The carrying handle of a plug-in electrical box sits on a side wall of only 1.2 mm steel sheet. This part backs the wall from inside. Depths run from the outside of the box's back, heights from its underside.

- The handle's two feet, 10 mm across, are held by M5 screws at 104 mm depth, 180 and 280 mm high.
- The fitter pulls the box off its trunking with up to 300 N, straight forward along the wall. The grip's axis is 27 mm outside the wall.
- The wall has fixing holes at 14 and 250 mm depth, 128 and 352 mm high: three of 4.1 mm, and one of 4.5 mm at the upper rear for an M4 screw that must earth the part.
- Other brackets leave the wall free from 70 to 366 mm high and from 3 to 274 mm deep.
- The box weighs 29.5 kg with its breaker, too much for one person, and is lifted by two eye bolts on its top. Weight counts.
- We build 2,000 boxes a year, with one each.

Each foot of the handle levers on the wall with 150 N x 27 mm = 4 N m, through a seat only 10 mm wide. Sheet of 1.2 mm would dish there, so a 2 mm plate lies behind it. Per width it is (2 / 1.2)³ = 4.6 times as stiff as the wall.

The plate measures 256 x 244 mm and reaches 10 mm past the four outer fixings, which spread the pull over the wall. Two windows, 86 x 164 and 30 x 164 mm, take out what carries little and save 0.3 kg. A 60 mm web remains under the handle's screws and a 40 mm border round the outside. The windows' corners have a 14 mm radius.

It is laser cut from galvanised DX51D and stays flat. The zinc protects it without paint, so the M4 screw finds conducting metal for the earth bond. The wall is painted: it must be masked round this screw before coating, or the plate isn't reliably earthed. Holes are 5.5 mm for the handle, 4.1 mm for the rivets and 4.5 mm for the bonding screw.

The part in OpenSCAD (millimetres):

```openscad
// Liner. Backs the carrying handle. Its x is minus the depth, its y is the height.

$fn = 96;

PLATE = 2;
GRIP_SPAN = 100;
GRIP_Y = -104;
GRIP_Z = 230;
GRIP_SCREWS = [for (s = [-1, 1]) [GRIP_Y, GRIP_Z + s * GRIP_SPAN / 2]];
RIVETS = [[-250, 128], [-250, 352], [-14, 128]];
BOND = [-14, 352];
LINER_RIM = 10;
LINER_WEB = 30;

fore = RIVETS[0][0];
bottom = RIVETS[0][1];
aft = BOND[0];
top = BOND[1];

module holes(d, places) {
    for (p = places)
        translate(p) circle(d = d);
}

module rounded_rectangle(size, radius) {
    offset(r = radius)
        square([size[0] - 2 * radius, size[1] - 2 * radius], center = true);
}

linear_extrude(PLATE)
    difference() {
        translate([(fore + aft) / 2, (top + bottom) / 2])
            rounded_rectangle([aft - fore + 2 * LINER_RIM, top - bottom + 2 * LINER_RIM], 6);
        for (span = [[fore, GRIP_Y], [GRIP_Y, aft]])
            translate([(span[0] + span[1]) / 2, (top + bottom) / 2])
                rounded_rectangle([span[1] - span[0] - 2 * LINER_WEB, top - bottom - 2 * LINER_WEB], 14);
        holes(4.1, RIVETS);
        holes(4.5, [BOND]);
        holes(5.5, GRIP_SCREWS);
    }
```
